Each air cylinder needs its data shown (bore, stroke, highest pressure) where a fitter can read it; 2,000 a year.

The place is the flat side with the air connections: anodised aluminium, 32.5 mm wide and 110 mm long. From the tail end and the side's centre line, the elbows stand at 12.5 and 90 mm, both 6 mm above centre. The front elbow's 6.35 mm tube runs back over the surface toward the tail, rising slightly to pass the rear elbow, so much of the surface above centre is hidden.

Expect grease, paper dust and wiping, at 0 to 60 °C.

The tube hides the upper half, so the text goes below the centre line, where about 16 mm of flat width is free. A height of 13 mm leaves a margin above and below, and 27 mm of length fits easily between the two elbows.

White PET film, 0.1 mm thick with an adhesive back, stands grease and wiping and lies flat on the aluminium. It is printed and cut on a steel-rule die.

The corners are rounded to 1 mm, because a sharp corner is the first to lift when a cloth catches it.

The model, in CadQuery:

```python
"""Label."""

import cadquery as cq

LABEL_L = 27
LABEL_W = 13
LABEL_T = 0.1
LABEL_R = 1

label = (
    cq.Workplane("XY")
    .rect(LABEL_L, LABEL_W)
    .extrude(LABEL_T)
    .edges("|Z")
    .fillet(LABEL_R)
)

result = label
```
